The lower bearing of a small vacuum pump is fed with oil from felt, held in a cartridge that opens downwards. This part closes the cartridge, and comes off from below when felt and oil are changed.

- Datum: the cartridge's flat underside, 69 mm across, with a 36 mm bore. A recess round the bore, 41.5 mm across and 1.5 mm deep, takes a 36 x 2 O-ring.
- Fixing points: three 4.5 mm holes through the cartridge, 120° apart on a 57 mm circle. Behind them, M4 threads 12 mm deep start 8.5 to 9.5 mm above the datum.
- The felt stack, 35.5 mm across and 22 mm high, must be held against a ledge 24.5 mm above the datum.
- The shaft's nut spins at 60,000 rpm on the axis. Its end is 3.5 mm above the datum and can drop 0.15 mm.
- Room below the datum: 70 mm across, 11.5 mm high.
- Vacuum above, air at 1 bar below.
- 1,500 a year.

The cover has to seal, hold up the felt and stay clear of a spinning nut. Everything but the screw holes is concentric, so I turn it from 6061 bar and drill it. Wrought bar has no casting pores to leak.

A spigot 35.8 mm across and 2.5 mm high does three jobs. It centres the cover in the 36 mm bore, forms the inner wall of the O-ring's groove, and fills the 24.5 − 22 = 2.5 mm under the felt. The nut still clears it by 1 mm, or 0.85 mm when it drops. The flat face round the spigot squeezes the O-ring from 2 to 1.5 mm, which is 25%.

Air presses the cover shut with 0.101 × π/4 × 41.5² = 137 N, so three M4 x 25 screws are ample. They sit outside the O-ring and need no seals of their own. Counterbores 4.5 mm deep sink their heads, and 9 to 10 mm of thread engages. The disc is 69 mm across and 11 mm thick, 0.5 mm inside the room below.

That leaves nothing to grip: with only 0.5 mm round its edge, a plain cover whose O-ring has stuck can't be pulled off. So there is a blind M4 thread 6 mm deep in the middle of the underside, and one of the cover's own screws serves as a handle, with 25 − 6 = 19 mm standing out. The hole is 9 mm deep to the drill's point, which leaves 13.5 − 9 = 4.5 mm of metal against the vacuum.

The part in OpenSCAD (millimetres):

```openscad
// Cover. z = 0 is its underside; the datum, the cartridge's underside, is at z = COVER_T.

$fn = 192;

M4_CLEAR = 4.5;
M4_HEAD_D = 7.5;
M4_HEAD_H = 4.5;
STACK_PLAY = 0.2;
UNDER_PCD = 57;
UNDER_BOLTS = 6;  // cartridge and cover by turns
LID_D = 69;
SUMP_D = 36;
COVER_T = 11;
COVER_SPIGOT = 2.5;
LID_CHAMFER = 0.5;
SPIGOT_CHAMFER = 0.4;
PULL_CORE_D = 3.3;  // tapped M4, 6 deep
PULL_DRILLED = 8;
PULL_POINT = 1;  // the drill's point, beyond that

eps = 0.01;

module cover_blank() {
    lid_r = LID_D / 2;
    spigot_r = (SUMP_D - STACK_PLAY) / 2;
    top = COVER_T + COVER_SPIGOT;

    rotate_extrude()
        polygon([
            [0, 0],
            [lid_r - LID_CHAMFER, 0],
            [lid_r, LID_CHAMFER],
            [lid_r, COVER_T - LID_CHAMFER],
            [lid_r - LID_CHAMFER, COVER_T],
            [spigot_r, COVER_T],
            [spigot_r, top - SPIGOT_CHAMFER],
            [spigot_r - SPIGOT_CHAMFER, top],
            [0, top]
        ]);
}

// A clearance hole right through, with the screw head sunk into the underside.
module screw_hole() {
    translate([0, 0, -eps]) {
        cylinder(d = M4_CLEAR, h = COVER_T + 2 * eps);
        cylinder(d = M4_HEAD_D, h = M4_HEAD_H + eps);
    }
}

// A blind thread in the underside: a cover screw goes in as a handle.
module pull_hole() {
    rotate_extrude()
        polygon([
            [0, -eps],
            [PULL_CORE_D / 2, -eps],
            [PULL_CORE_D / 2, PULL_DRILLED],
            [0, PULL_DRILLED + PULL_POINT]
        ]);
}

module cover() {
    difference() {
        cover_blank();
        for (k = [1 : 2 : UNDER_BOLTS - 1])
            rotate([0, 0, 360 * k / UNDER_BOLTS])
                translate([UNDER_PCD / 2, 0, 0])
                    screw_hole();
        pull_hole();
    }
}

cover();
```
